Sensor leads run along a frame that rises and falls by 60 mm, then hang in a free loop to the fixed part of the vehicle. Where the loop begins, the leads must be held so that its movement doesn't reach the sensors.

- Two square tubes, 25 mm wide, run 222 mm either side of the centreline; their undersides are level and free.
- The bundle crosses 51 mm to one side of the centreline. It is held by a 4.8 mm cable tie that spans 28 mm.
- Allow for a 20 N tug on the bundle.
- The frame is mild steel, welded and powder coated as one.
- 400 a year.

The leads need a fixed point between two tubes that are 419 mm apart. A flat bar from tube to tube is enough: 30 × 4 mm, and 461 mm long, so each end laps 21 mm under its tube for a weld. With its ends fixed, a 20 N tug bends it by about 0.2 mm.

It is laser-cut from S235 plate, the frame's own material, and coated with the frame. The laser also cuts the two 6 mm holes for the tie, 28 mm apart and centred 51 mm off the middle. Because the tie passes through the plate, the bundle can't creep along the bar as the loop works.

The corners are rounded to 3 mm.

The model, in build123d:

```python
"""Cable strap. Holds the leads where their loops leave the lift frame."""

from build123d import *

LENGTH = 1000
CUP_AT = (460, 222)
TUBE = 25
STRAP = (70, 4)
CABLE_STRAP = (422, 30)
LEADS_Y = -51
LEAD_TIE = (28, 4.8, 1.2)


def quad(x, y, dx=0, dy=0):
    return [(dx - x, dy - y), (dx - x, dy + y), (dx + x, dy + y), (dx + x, dy - y)]


def pair(x, y=0):
    return [(-x, y), (x, y)]


def outline(points, plane=Plane.XY):
    """A sketch through corners; a third number is a corner's radius."""
    with BuildSketch(plane) as sketch:
        with BuildLine():
            Polyline(*[p[:2] for p in points], close=True)
        make_face()
        for x, y, radius in (p for p in points if len(p) > 2):
            fillet(sketch.vertices().sort_by_distance((x, y, 0))[0], radius)
    return sketch.sketch


def holes(diameter, places, depth=LENGTH):
    """Round holes along z, to depth on both sides of each place."""
    with Locations(*places):
        Cylinder(diameter / 2, 2 * depth, mode=Mode.SUBTRACT)


def flat(size, thickness, radius):
    extrude(outline([(*p, radius) for p in quad(size[0] / 2, size[1] / 2)[::-1]]), thickness, dir=(0, 0, 1))


STRAP_L = 2 * CUP_AT[1] + TUBE - 8
TIE_HOLE_D = 6

with BuildPart() as strap:
    flat((CABLE_STRAP[1], STRAP_L), STRAP[1], 3)
    holes(TIE_HOLE_D, [(0, LEADS_Y + y) for y, _ in pair(LEAD_TIE[0] / 2)])

result = strap.part
```
